The lower half of a 19 g toy quadcopter's body shuts in the battery and takes landings. Sizes in mm from the body's centre; floor z = 0, nose −y.

- Upper shell: seam z = 14.5; Ø9.8 pods at (±16.5, ±16.5); hollow flanks R16.4, centred 28.4 out on x and y; half a Ø5.3 lens at y = −14.3.
- Motors: Ø6 in the pods, ends at z = 7.9, two leads up the inner side.
- Board: underside z = 13.6; lamps at (±10.1, ±5.6); tongue 9.2 wide to y = 14.3, over a switch 6.7 wide, 1.4 deep.
- Screws: Ø1.2, heads Ø2.3, from below at (±11.8, ±11.8).
- Battery: 17 × 20 × 7.5, 2 longer behind, centred y = 0.1, top z = 10.8; reached only with a tool.
- Guard collars slide up the pods: bore Ø8.4 to z = 11.8, with a slot for the lead channel, 5.2 wide and reaching 4.9 inward from the pod's axis; then Ø10, open 108° outward and 100° inward. Two barbs on each catch over this shell's rim at the seam.
- Falls of 1.5 m. 200,000 a year.

Everything that this shell holds enters from the seam, so I leave every room open upward and mould it in ABS, parted at z = 14.5.

The battery sits in a box with 0.9 mm walls and a closed floor, 2.4 mm above the ground. About 0.5 mm stays free at the pouch's sides, and a lead-in at the mouth guides it.

Under each motor a horseshoe ledge at z = 7.7 leaves 0.2 mm of play. Two feet stand below it, so a landing runs straight up the pod. The ledge's opening is the pocket for the leads, which climb a channel 3.2 mm wide with a funnel mouth.

Four bosses carry the board at z = 13.6, and tapered recesses below lead in the screw heads. On each pod's outer side, where the collar is open, a bumper spans 100° and rises 1 mm past the seam. It cups the upper pod with 0.1 mm of play and so locates the shells. Below the seam a solid rim between motor and bumper face would be 2.5 mm thick among 0.9 mm walls, and would sink. So a slot runs behind each bumper, sunk 1.8 mm from the seam between radii 4.1 and 4.8 mm about the pod, which leaves walls and a floor of about 0.9 mm. It spans 78°, because over the bumper's full 100° its corners would come within 0.1 mm of the pod's outer face. Beside the bumper, where the barbs catch, the rim stays solid and 1.7 mm thick; it may sink a little there, behind the guard's collars. A stepped notch in the tail passes the tongue and switch; four holes let out the lamps' light.

The model, in build123d:

```python
"""Lower shell."""

import functools
from math import atan, degrees, hypot, radians, sqrt, tan
from build123d import *

POD_XY = 16.5
POD_R = POD_XY * sqrt(2)
WALL = 0.9
DRAFT = 1
PLAY = 0.1  # a side, between moulded faces
MOTOR_D, MOTOR_L = 6, 12
SEAM_Z = 14.5
DOME_WALL = 1
WAIST, FLANK_R = 12, 16.4  # the hollow flanks in plan, at the seam
FLANK_AXIS = WAIST + FLANK_R
TRAY_Z, TRAY_EDGE_R = 11.8, 1.3
BOX_W, BOX_FRONT, BOX_REAR, BOX_Z, BOX_CORNER_R = 20, -11.5, 14.4, 2.4, 1.3  # the belly box
BOX_L, BOX_Y = BOX_REAR - BOX_FRONT, (BOX_REAR + BOX_FRONT) / 2
BAY_LEAD_IN = 0.4  # at the mouth of the cell's bay, whose floor is closed
LENS_D, LENS_Y, LENS_RIM, LENS_SINK = 5.3, -14.3, 0.6, 0.12
BROW_W, BROW_Y, BROW_H, BROW_CROWN = 7, -12.2, 2.2, 0.5
BARREL_D = 9.8
CAP_Z = 21
LIP_T = 1.1  # over the can
MOTOR_Z = CAP_Z - LIP_T  # the can's front face bears on the cap's lip
LEDGE_Z = MOTOR_Z - MOTOR_L - 2 * PLAY
CUP_D = 8.2  # inside the collar
CHANNEL_W, CHANNEL_IN, CHANNEL_OUT, CHANNEL_Z = 3.2, -3.9, 1.2, LEDGE_Z - 1.3  # way for the motor leads
CHANNEL_R, CHANNEL_FLARE = 0.8, 0.5
BUMPER_ARC, BUMPER_TOP = 100, 15.5
BUMPER_R = BARREL_D / 2 + PLAY + WALL
PANEL_ARC, PANEL_TOP, PANEL_DEPTH = 74, 14, 0.2  # sunk in the bumper's face
CORE_ARC = 78  # the slot behind the bumper stops 0.9 short of the bumper's ends
MARK_D, MARK_H = 1, 0.2  # a pip under each anticlockwise blade and under its pod shows where a propeller belongs
MARK_POD_R = 3.1
FOOT_W, FOOT_T, FOOT_PITCH = 3.4, 1.5, 5.6
BOARD_Z = 13.6
TONGUE_W = 9.2
SCREW_XY = 11.8
CLEARANCE_D = 1.4
RECESS_D = 2.5
RECESS_H = 0.4
SCREW_Z = TRAY_Z + RECESS_H  # 2.1 diameters of full thread grip; a driver's sleeve of 3.5 passes between box and pod
BOSS_D = 3.6
LED_Y = 5.6
LED_WINDOW_D = 1.2
SWITCH_W = 6.7
SWITCH_H = 1.4
NOTCH_PLAY = 0.2  # round the switch and the tongue
ROTORS = {"front right": (-1, -1, 1, 136), "front left": (1, -1, -1, 39),
          "rear left": (1, 1, 1, 139), "rear right": (-1, 1, -1, 38)}


def level(z):
    return Plane.XY.offset(z)


def lean(height, angle=DRAFT):
    return height * tan(radians(angle))


def at_pods():
    return PolarLocations(POD_R, 4, 45)


def at_screws():
    return GridLocations(2 * SCREW_XY, 2 * SCREW_XY, 2, 2)


def brow_outline(side, grow):
    top, half = SEAM_Z + side * (BROW_H + grow), BROW_W / 2 + grow
    with BuildSketch() as outline:
        with BuildLine():
            sides = Polyline((lean(BROW_H, 3) - half, top), (-half, SEAM_Z), (half, SEAM_Z), (half - lean(BROW_H, 3), top))
            ThreePointArc(sides @ 1, (0, top + side * BROW_CROWN), sides @ 0)
        make_face()
    return outline.sketch


def nose(side):
    """The dummy lens and its brow, above (1) or below (-1) the seam."""
    outline = brow_outline(side, 0)
    with BuildPart() as lens:
        with BuildSketch(Plane.XZ.offset(-BROW_Y)):
            add(outline)
        extrude(amount=-2.4 if side > 0 else -1.2)
        with BuildSketch(Plane.XZ.offset(-BROW_Y)):
            with Locations((0, SEAM_Z)):
                Circle(LENS_D / 2)
        extrude(amount=BROW_Y - LENS_Y)
        fillet(lens.faces().sort_by(Axis.Y)[0].edges(), 0.35)
        with BuildSketch(Plane.XZ.offset(-LENS_Y)):
            with Locations((0, SEAM_Z)):
                Circle(LENS_D / 2 - LENS_RIM)
        extrude(amount=-LENS_SINK, taper=55, mode=Mode.SUBTRACT)
        split(bisect_by=level(SEAM_Z), keep=Keep.TOP if side > 0 else Keep.BOTTOM)
    return lens.part


def nose_hollow(side):
    with BuildPart() as hollow:
        with BuildSketch(Plane.XZ.offset(-LENS_Y - LENS_SINK - DOME_WALL)):
            with Locations((0, SEAM_Z)):
                Circle(LENS_D / 2 - DOME_WALL)
        extrude(amount=-3.5)
        split(bisect_by=level(SEAM_Z), keep=Keep.TOP if side > 0 else Keep.BOTTOM)
    return hollow.part


def tray(inset):
    """The shallow X-shaped pan under the seam."""
    floor = TRAY_Z + inset
    foot = FLANK_R + inset + lean(SEAM_Z - floor, 3)
    with BuildPart() as flank:
        with BuildSketch(Plane.XZ) as section:
            Polygon((0, TRAY_Z - 1), (foot + 2, TRAY_Z - 1), (foot + 2, floor), (foot, floor), (FLANK_R + inset, SEAM_Z), (0, SEAM_Z), align=None)
            fillet([v for v in section.vertices() if abs(v.X - foot) < 1e-6], TRAY_EDGE_R - inset)
        revolve(axis=Axis.Z)
    with BuildPart() as pan:
        with BuildSketch(level(floor)):
            Circle(POD_R - 2)
        extrude(amount=SEAM_Z - floor)
        with PolarLocations(FLANK_AXIS, 4):
            add(flank.part, mode=Mode.SUBTRACT)
    return pan.part


def belly_box(inset):
    with BuildPart() as box:
        with BuildSketch(level(SEAM_Z)):
            with Locations((0, BOX_Y)):
                RectangleRounded(BOX_W - 2 * inset, BOX_L - 2 * inset, BOX_CORNER_R - inset)
        extrude(amount=BOX_Z + inset - SEAM_Z, taper=0.6)
        fillet(box.faces().sort_by(Axis.Z)[0].edges(), 0.25 if inset else 0.9)
    return box.part


def channel_outline(grow):
    with BuildSketch() as outline:
        with Locations(((CHANNEL_IN + CHANNEL_OUT) / 2, 0)):
            RectangleRounded(CHANNEL_OUT - CHANNEL_IN + 2 * grow, CHANNEL_W + 2 * grow, CHANNEL_R + grow)
    return outline.sketch


def lower_pod():
    rim = BARREL_D / 2
    outline = channel_outline(WALL)
    with BuildPart() as keel:
        with BuildSketch(level(TRAY_Z)):
            add(outline)
        extrude(amount=CHANNEL_Z - WALL - TRAY_Z, taper=DRAFT)
        fillet(keel.faces().sort_by(Axis.Z)[0].edges(), 0.8)
    with BuildPart() as foot:
        with BuildSketch(level(LEDGE_Z - WALL)):
            Rectangle(FOOT_W, FOOT_T)
        extrude(amount=WALL - LEDGE_Z, taper=1.4)
        fillet(foot.faces().sort_by(Axis.Z)[0].edges().filter_by(Axis.Y), 0.9)
        fillet([e for e in foot.edges() if e.center().Z < LEDGE_Z - WALL - 0.1 and abs(e.center().Y) > 0.3], 0.4)
    with BuildPart() as bumper:  # it cups the upper pod, and stops the guard's collar
        with BuildSketch(Plane.XZ.rotated((0, 0, -BUMPER_ARC / 2))):
            Polygon((rim + PLAY, TRAY_Z), (BUMPER_R, TRAY_Z), (BUMPER_R, BUMPER_TOP), (rim + PLAY, BUMPER_TOP), align=None)
        revolve(axis=Axis.Z, revolution_arc=BUMPER_ARC)
        fillet(bumper.faces().sort_by(Axis.Z)[-1].edges().filter_by(GeomType.LINE), 0.8)
        fillet([e for e in bumper.edges() if hypot(e.center().X, e.center().Y) > BUMPER_R - 0.01 and e.center().Z > TRAY_Z + 0.1], 0.4)
        with BuildSketch(Plane.XZ.rotated((0, 0, -BUMPER_ARC / 2))):
            Polygon((rim - 0.4, TRAY_Z), (rim + PLAY, TRAY_Z), (rim + PLAY, SEAM_Z), (rim - 0.4, SEAM_Z), align=None)
        revolve(axis=Axis.Z, revolution_arc=BUMPER_ARC)
        with BuildSketch(Plane.XZ.rotated((0, 0, -PANEL_ARC / 2))):
            Polygon((BUMPER_R - PANEL_DEPTH - lean(PANEL_TOP - TRAY_Z), TRAY_Z), (BUMPER_R + 1, TRAY_Z), (BUMPER_R + 1, PANEL_TOP),
                    (BUMPER_R - PANEL_DEPTH, PANEL_TOP), align=None)
        revolve(axis=Axis.Z, revolution_arc=PANEL_ARC, mode=Mode.SUBTRACT)
    with BuildPart() as pod:
        with BuildSketch(Plane.XZ):
            Polygon((0, LEDGE_Z - WALL), (CUP_D / 2 - lean(TRAY_Z - LEDGE_Z + WALL), LEDGE_Z - WALL), (CUP_D / 2, TRAY_Z),
                    (rim - lean(SEAM_Z - TRAY_Z), TRAY_Z), (rim, SEAM_Z), (0, SEAM_Z), align=None)
        revolve(axis=Axis.Z)
        add(keel.part)
        add(bumper.part)
        with GridLocations(0, FOOT_PITCH, 1, 2):
            add(foot.part)
    return pod.part


def lower_pod_bore():
    """A slip fit for the can, a horseshoe ledge under it, and the channel for its leads."""
    seat, outline = MOTOR_D / 2 + PLAY, channel_outline(0)
    with BuildPart() as bore:
        with BuildSketch(Plane.XZ):
            Polygon((0, LEDGE_Z), (seat, LEDGE_Z), (seat + 0.07, SEAM_Z - 0.5), (seat + 0.35, SEAM_Z), (0, SEAM_Z), align=None)
        revolve(axis=Axis.Z)
        with BuildSketch(level(CHANNEL_Z)):
            add(outline)
        extrude(amount=SEAM_Z - CHANNEL_Z, taper=-0.6)
        with BuildSketch(level(TRAY_Z - 0.1)):  # its mouth is a funnel, which gathers the leads as the shell closes
            add(outline)
        extrude(amount=WALL + 0.2, taper=-degrees(atan(CHANNEL_FLARE / WALL)))
        inner, outer, floor = CUP_D / 2, BUMPER_R - PANEL_DEPTH - WALL, TRAY_Z + WALL
        slope = lean(SEAM_Z - floor)
        with BuildSketch(Plane.XZ.rotated((0, 0, -CORE_ARC / 2))):  # a slot cores the thick rim behind the bumper
            Polygon((inner + slope, floor), (outer - slope, floor), (outer, SEAM_Z), (inner, SEAM_Z), align=None)
        revolve(axis=Axis.Z, revolution_arc=CORE_ARC)
    return bore.part


@functools.cache
def lower_skin():
    pan, box, pod, lens = tray(0), belly_box(0), lower_pod(), nose(-1)
    with BuildPart() as skin:
        add(pan)
        add(box)
        add(lens)
        with at_pods():
            add(pod)
        with BuildSketch(level(SCREW_Z)):  # a tapered recess leads each screw's head in
            with at_screws():
                Circle(RECESS_D / 2)
        extrude(amount=-RECESS_H, taper=-20, mode=Mode.SUBTRACT)
        mark = POD_XY + MARK_POD_R / sqrt(2)
        with BuildSketch(level(LEDGE_Z - WALL)):
            with Locations([(x * mark, y * mark) for x, y, turn, _ in ROTORS.values() if turn > 0]):
                Circle(MARK_D / 2)
        extrude(amount=-MARK_H, taper=30)
    return skin.part


@functools.cache
def lower_room():
    """All that is hollow in the lower shell; it is open toward the seam."""
    pan, box, bore, lens = tray(WALL), belly_box(WALL), lower_pod_bore(), nose_hollow(-1)
    with BuildPart() as room:
        add(pan)
        add(box)
        add(lens)
        with BuildSketch(level(TRAY_Z)):  # the bay's lead-in, at the sides and the front
            with Locations((0, BOX_Y - 1)):
                RectangleRounded(BOX_W - 2 * WALL - 0.2, BOX_L - 2 * WALL - 2.2, BOX_CORNER_R - WALL)
        extrude(amount=WALL + 0.1, taper=-degrees(atan(BAY_LEAD_IN / WALL)))
        with at_pods():
            add(bore)
        with BuildSketch(level(BOARD_Z)):  # the board rests on these
            with at_screws():
                Circle(BOSS_D / 2)
        extrude(amount=TRAY_Z - BOARD_Z, taper=-DRAFT, mode=Mode.SUBTRACT)
        with BuildSketch(level(SCREW_Z)):
            with at_screws():
                Circle(CLEARANCE_D / 2)
        extrude(amount=BOARD_Z - SCREW_Z, taper=-DRAFT)
        with BuildSketch(level(TRAY_Z)):  # the LEDs shine through these
            with GridLocations(BOX_W + LED_WINDOW_D + 0.1, 2 * LED_Y, 2, 2):
                Circle(LED_WINDOW_D / 2)
        extrude(amount=WALL + 0.3, taper=-DRAFT)
        for width, bottom in ((TONGUE_W, BOARD_Z - NOTCH_PLAY - PLAY), (SWITCH_W, BOARD_Z - SWITCH_H - NOTCH_PLAY)):
            with BuildSketch(level(bottom)):  # the notch in the tail
                with Locations((0, BOX_REAR - WALL / 2)):
                    Rectangle(width + 2 * NOTCH_PLAY, 2 * WALL)
            extrude(amount=SEAM_Z - bottom, taper=-DRAFT)
    return room.part


skin, room = lower_skin(), lower_room()
with BuildPart() as shell:
    add(skin)
    add(room, mode=Mode.SUBTRACT)

result = shell.part
```
